Inside a cement mixer's drum, two spirals push the mix toward the closed end, or toward the mouth when the drum reverses. You are designing the rear piece of each spiral.

It sits in the rear shell, a cylinder of 317.7 mm inside radius. Measured from the shell's front flange, the wall is straight from 7 to 167 mm; beyond that it curves into the closed end. The spiral's forward piece is flat, pitched 30 degrees to the drum's cross-section and 90 mm deep. It stops 2 mm behind the flange, and yours must carry the spiral on from there, leaving the flange's weld free.

Assume that a whole batch, 981 N, can rest on one blade. The mix is abrasive. Two per drum make 4,000 a year.

A true screw surface would need a press tool. A flat plate pitched at 30 degrees follows the cylinder closely enough over this short length, and it carries on the forward piece's pitch and 90 mm depth.

A slanted plane cuts a cylinder in an ellipse, so the outer edge is elliptical, with half axes of 365 and 317.6 mm. The long one is shortened by 1.8 mm because the laser cuts the edge square while the wall meets it at a slant. The wedge that remains takes the weld.

The blade runs from 20 to 164 mm behind the flange. This keeps it off the seam and on the straight wall. Its ends are cut on lines through the drum's axis.

It is 3.04 mm S235. With 981 N at half depth, the root carries 44 N m over about 300 mm: 96 MPa. Both spirals use the same piece, half a turn apart.

The model, in CadQuery:

```python
"""Rear blade, lying flat: the origin is the centre of its ellipses, and y points out to the wall.

Stations run along the drum's axis toward the closed end; the shell's front flange is at -42.
"""

from math import asin, cos, degrees, radians, sin, tan
import cadquery as cq

SHEET = 2.28
THICK_SHEET = 3.04
BARREL_R = 320
INSIDE_R = BARREL_R - SHEET
BLADE_DEPTH = 90
BLADE_TILT = 30
REAR_BLADE_X = (-22, 122)


def blade_span(radius, stations, tilt):
    """Degrees round the drum from a blade's middle to its end."""
    return degrees(asin((stations[1] - stations[0]) / 2 / tan(radians(tilt)) / radius))


radius = INSIDE_R
stations = REAR_BLADE_X

tilt, span = radians(BLADE_TILT), radians(blade_span(radius, stations, BLADE_TILT))
tip = (2 * radius * sin(span) / cos(tilt), 2 * radius * cos(span))

sector = (
    cq.Workplane("XY")
    .polyline([(0, 0), tip, (-tip[0], tip[1])])
    .close()
    .extrude(THICK_SHEET)
)

result = (
    cq.Workplane("XY")
    .ellipse(radius / cos(tilt) - THICK_SHEET * tan(tilt), radius - 0.1)
    .ellipse((radius - BLADE_DEPTH) / cos(tilt), radius - BLADE_DEPTH)
    .extrude(THICK_SHEET)
    .intersect(sector)
)
```
